Each phase of a servo motor needs a joint between the end of its winding and its supply lead, three joints a motor or 15,000 a year.

The winding's end is a 1.2 mm copper wire that stands upright. The lead is a 1.5 mm² stranded one, 2.4 mm over its insulation, and rises parallel to it. The lead is attached first, on the bench; afterwards the wire's tip must still be open from above for welding.

The joint lies flat on a plastic ring in a groove 1.2 mm deep, and must not stand out of it, leads aside. Epoxy then covers it. It carries 9.7 A continuously and 45 A in short peaks, at about 120 °C.

A flat strip with two eyes is enough, because the epoxy will hold everything once it is poured. It is stamped from 0.8 mm copper, pierced and blanked in two stations, then tumbled to take off the burrs. That thickness stays 0.4 mm below the groove's edge.

One hole is 1.4 mm for the winding wire, the other 1.7 mm for the bared strands. They are 5.5 mm apart, which leaves 3.7 mm between the lead's insulation and the wire, so the tip stays open for its weld.

The strip is 3.8 mm wide with round ends. Its weakest section, beside the larger hole, is (3.8 - 1.7) x 0.8 = 1.7 mm². The wire itself has 1.13 mm², so the terminal is never the hottest place. The metal beside that hole is 1.05 mm wide, more than the strip's thickness, and pierces cleanly.

The model, in FreeCAD:

```python
"""Phase terminal. An eye for the coil's start, and one into which the phase lead is welded beforehand. It lies flat, under the resin."""

import FreeCAD as App
import Part
from FreeCAD import Vector

LINK_T = 0.8
EYE_D = 3.8
EYE_HOLE = 1.4
TERMINAL_L = 5.5
TERMINAL_HOLE = 1.7

r = EYE_D / 2
outline = Part.Wire([
    Part.LineSegment(Vector(0, -r, 0), Vector(TERMINAL_L, -r, 0)).toShape(),
    Part.Arc(Vector(TERMINAL_L, -r, 0), Vector(TERMINAL_L + r, 0, 0), Vector(TERMINAL_L, r, 0)).toShape(),
    Part.LineSegment(Vector(TERMINAL_L, r, 0), Vector(0, r, 0)).toShape(),
    Part.Arc(Vector(0, r, 0), Vector(-r, 0, 0), Vector(0, -r, 0)).toShape(),
])
terminal = Part.Face(outline).extrude(Vector(0, 0, LINK_T))
terminal = terminal.cut(Part.makeCylinder(EYE_HOLE / 2, LINK_T + 2, Vector(0, 0, -1)))
terminal = terminal.cut(Part.makeCylinder(TERMINAL_HOLE / 2, LINK_T + 2, Vector(TERMINAL_L, 0, -1)))

result = terminal
Part.show(result)
```
